Takes a servo's torque into a planetary stage. Distances run inward from the motor's mounting face.
- Motor shaft: 19 mm plain, 35 or 40 mm long.
- A two-piece clamp, 13 mm wide, squeezes the hub onto it between 9 and 22 mm. Its 23 mm bore widens to 24.4 mm over the 1.2 mm nearest the motor. It must not slip off while slack.
- Lip seal for a 28 mm shaft, between 28 and 35 mm; grease lies beyond it.
- Ball bearing 25 x 47 x 12 mm, between 36.5 and 48.5 mm. It alone carries the hub.
- A turning plate with a 24 mm opening, between 56.5 and 64.5 mm.
- Three planets, 27 teeth, module 1, 20°, 22.5 mm from the axis, between 65.6 and 81.4 mm.
- Torque 30 N m, 3,000 rpm, either way.
- The shop cannot grind teeth.
- 500 a year.

Cutting the sun gear on the hub's end saves a joint in a place too narrow for one. The planets' distance gives it 18 teeth, 20 mm across, so it passes the 24 mm opening. It is 17 mm wide and overlaps the planets by 0.6 mm at each end. Behind it a 15.4 mm neck lets the hob run out; 30 N m twists it with 42 MPa.

The steel is 16MnCr5, turned, hobbed, and carburised as far as the seal's track. The clamped end stays soft, so it can flex. With no gear grinder the flanks are polished, and bore, journal and track are ground with the hub held on them.

The socket ends at 42 mm, 2 mm past the longer shaft. Two crossed slits, 17 mm deep, free four fingers, with 2 mm walls under the clamp, and stop 2 mm short of the seal. The clamp lies in a groove behind a small lip. A shoulder and a circlip groove hold the bearing.

CAD program (CadQuery, mm):

```python
"""Input hub. Stations (_Y) count toward the motor, whose mounting face lies at 206.
The solid's origin is the sun's free end, 82 mm inward of that face, with z toward the motor."""

import cadquery as cq
from math import acos, cos, dist, pi, radians, sin, tan

TIGHT = 0.015  # on a bearing journal, m5
FRONT_BEARING_WIDTH = 19
FRONT_ROOM = 4
REAR_BEARING_WIDTH = 15
REAR_ROOM = 3
INPUT_BEARING_BORE, INPUT_BEARING_WIDTH = 25, 12  # 6005
THRUST_WASHER_WIDTH = 1  # AS 1024
INPUT_SEAL_BORE = 28
HUB_CLIP_GROOVE, HUB_CLIP_WIDTH = 23.9, 1.3  # DIN 471
PRESSURE_ANGLE = radians(20)
FRONT_BEARING_Y = 74
RIB_Y = FRONT_BEARING_Y + FRONT_BEARING_WIDTH
REAR_BEARING_Y = RIB_Y + FRONT_ROOM + REAR_ROOM
SPACER_Y, SPACER_WIDTH = REAR_BEARING_Y + REAR_BEARING_WIDTH, 1.5  # ground to the width that gives 0.02 of preload
CARRIER_Y = SPACER_Y + SPACER_WIDTH
MODULE = 1
SUN_TEETH = 18
THINNING = 0.015  # of each tooth; the planets are gauged over pins, and picked to suit sun and ring
CHEEK = 7
WINDOW_Y = CARRIER_Y + CHEEK
TEETH_Y = WINDOW_Y + THRUST_WASHER_WIDTH
SUN_Y, SUN_WIDTH, SUN_NECK = TEETH_Y - 0.5, 17, 15.4
HUB_Y, INPUT_BEARING_Y = 154, 157.5
HUB_SHOULDER_Y = INPUT_BEARING_Y + INPUT_BEARING_WIDTH
COLLAR_Y, HUB_END_Y, HUB_END = 184, 197, 24
HUB_CLAMP = 23
LIP_WIDTH = 1
MOTOR_SHAFT, MOTOR_SHAFT_Y = 19, 164  # 80 mm servo, shaft 19 x 35 or 19 x 40
SLIT, SLIT_DEPTH = 0.8, 17
COLLAR = 47


def section(corners, origin=0):
    """Half section of a round piece as (diameter, height) points. A corner's third value is its chamfer, even or (across, along)."""
    points = []
    for k, (d, z, *chamfer_size) in enumerate(corners):
        if not chamfer_size:
            points.append((d, z - origin))
            continue
        across, along = chamfer_size[0] if isinstance(chamfer_size[0], tuple) else chamfer_size * 2
        for other in (corners[k - 1], corners[(k + 1) % len(corners)]):
            share = (across if other[1] == z else along) / dist((d / 2, z), (other[0] / 2, other[1]))
            points.append((d + (other[0] - d) * share, z + (other[1] - z) * share - origin))
    return points


def spur_outline(sketch, teeth, root, tip, thickness):
    """Involute teeth between two diameters, the first on +x."""
    start = MODULE * teeth / 2 * cos(PRESSURE_ANGLE)  # the base circle

    def half_angle(radius):
        pressure = acos(min(start / radius, 1))
        return thickness / (MODULE * teeth) + tan(PRESSURE_ANGLE) - PRESSURE_ANGLE - tan(pressure) + pressure

    def at(radius, angle):
        return radius * cos(angle), radius * sin(angle)

    radii = [start + (tip / 2 - start) * (k / 5) ** 1.5 for k in range(6)]
    step, foot = 2 * pi / teeth, half_angle(start)
    # radial flanks under the base circle run into a full round root
    round_at = root / 2 / (1 - sin(step / 2 - foot)) * cos(step / 2 - foot)
    sketch = sketch.moveTo(*at(round_at, -foot))
    for k in range(teeth):
        mid = step * k
        rising = [at(r, mid - half_angle(r)) for r in radii]
        falling = [at(r, mid + half_angle(r)) for r in reversed(radii)]
        sketch = (
            sketch.lineTo(*rising[0])
            .spline(rising[1:], includeCurrent=True)
            .threePointArc(at(tip / 2, mid), falling[0])
            .spline(falling[1:], includeCurrent=True)
            .lineTo(*at(round_at, mid + foot))
            .threePointArc(at(root / 2, mid + step / 2), at(round_at, mid + step - foot))
        )
    return sketch.close()


def tooth_gaps(teeth, width):
    blank = cq.Workplane("XY").circle(MODULE * (teeth / 2 + 2))
    return spur_outline(
        blank, teeth, MODULE * (teeth - 2.5), MODULE * (teeth + 2.2), MODULE * pi / 2 - THINNING
    ).extrude(width)


def hub_section():
    tips, teeth_end, lip_y = MODULE * (SUN_TEETH + 2), SUN_Y + SUN_WIDTH, HUB_END_Y - LIP_WIDTH
    journal, groove_y = INPUT_BEARING_BORE + TIGHT, INPUT_BEARING_Y - HUB_CLIP_WIDTH
    return section([
        (0, SUN_Y), (tips, SUN_Y, 0.8), (tips, teeth_end), (SUN_NECK, teeth_end), (SUN_NECK, HUB_Y), (journal, HUB_Y, 0.3),
        (journal, groove_y), (HUB_CLIP_GROOVE, groove_y), (HUB_CLIP_GROOVE, INPUT_BEARING_Y), (journal, INPUT_BEARING_Y), (journal, HUB_SHOULDER_Y),
        (INPUT_SEAL_BORE, HUB_SHOULDER_Y, (0.4, 1.2)), (INPUT_SEAL_BORE, COLLAR_Y, 0.3), (HUB_CLAMP, COLLAR_Y), (HUB_CLAMP, lip_y), (HUB_END, lip_y),
        (HUB_END, HUB_END_Y, 0.3), (MOTOR_SHAFT, HUB_END_Y, 0.8), (MOTOR_SHAFT, MOTOR_SHAFT_Y), (0, MOTOR_SHAFT_Y)], SUN_Y)


def make_input_hub():
    hub = (
        cq.Workplane("XZ")
        .polyline([(d / 2, z) for d, z in hub_section()])
        .close()
        .revolve(360, (0, 0, 0), (0, 1, 0))
        .cut(tooth_gaps(SUN_TEETH, SUN_WIDTH))
    )
    slit_floor = cq.Workplane("XY", origin=(0, 0, HUB_END_Y - SUN_Y - SLIT_DEPTH))
    slits = slit_floor.rect(COLLAR, SLIT).extrude(SLIT_DEPTH).union(
        slit_floor.rect(SLIT, COLLAR).extrude(SLIT_DEPTH)
    )
    return hub.cut(slits)


result = make_input_hub()
```
